- Joins a gearmotor's spindle to a lead screw in the joint drive of a powered leg exoskeleton. Both turn together at up to 460 rpm.
- Datum: the outer face of the thrust bearing's inner ring, 17.1 mm outside. The outer ring starts just beyond and stands still.
- The spindle's stub, 10.96 mm in diameter, reaches to 15 mm. The screw's stub, of the same diameter, fills 16 to 29 mm, where the screw's 16 mm shoulder begins.
- The part also keeps the inner ring on the spindle.
- Load: 4.1 kN of pull or push with 5.6 N m, for 3 s at a time; 1.23 kN rated.
- Room: a 22 mm bore up to 4 mm; then washers 11.5 mm from the axis up to 5 mm, and screw heads 14 mm from it up to 9 mm.
- Dry indoor use, some grease.
- 20 a year.

The load is mostly endwise, so a clamp or set screw won't do. I pin a plain sleeve to both stubs, with a 5 mm spring pin right through at 9 and 22 mm from the datum. Each pin is good for 17.5 kN.

The sleeve is 29 mm long, 20 mm outside and reamed to 11, which leaves 0.04 mm of play on the stubs. A pin bears on two walls of 5 x 4.5 mm: 4,100 / 45 = 91 MPa. That suits 7075, which keeps the part light and turns easily.

The first millimetre is necked to 16.5 mm. That nose meets the bearing's inner ring and stays off the outer one, which a full 20 mm face would rub. A push goes through the sleeve's end faces into the ring; a pull goes through the pins. The first pin lies where its ends pass inside the circle of screw heads.

The part in CadQuery (millimetres):

```python
"""Coupling. The brief's datum, the inner ring's outer face, is at z = 32; the lead screw lies toward +z."""

import cadquery as cq

LEAD_IN = 0.5
BEARING_W = 12
BEARING_AT = 20
RING_SHOULDER_D = 16.5
RING_SHOULDER_L = 1
COUPLING_D, COUPLING_BORE, COUPLING_TO = 20, 11, 61
COUPLING_FROM = BEARING_AT + BEARING_W
COUPLING_PINS_AT = (41, 54)
COUPLING_PIN_D = 5


r, nose, bore, c = COUPLING_D / 2, RING_SHOULDER_D / 2, COUPLING_BORE / 2, LEAD_IN
sleeve = (
    cq.Workplane("XZ")
    .polyline([
        (bore + c, COUPLING_FROM),
        (nose, COUPLING_FROM),
        (nose, COUPLING_FROM + RING_SHOULDER_L),
        (r, COUPLING_FROM + RING_SHOULDER_L),
        (r, COUPLING_TO - c),
        (r - c, COUPLING_TO),
        (bore + c, COUPLING_TO),
        (bore, COUPLING_TO - c),
        (bore, COUPLING_FROM + c),
    ])
    .close()
    .revolve(360, (0, 0, 0), (0, 1, 0))
)
pins = (
    cq.Workplane("YZ")
    .pushPoints([(0, z) for z in COUPLING_PINS_AT])
    .circle(COUPLING_PIN_D / 2)
    .extrude(COUPLING_D, both=True)
)

result = sleeve.cut(pins)
```
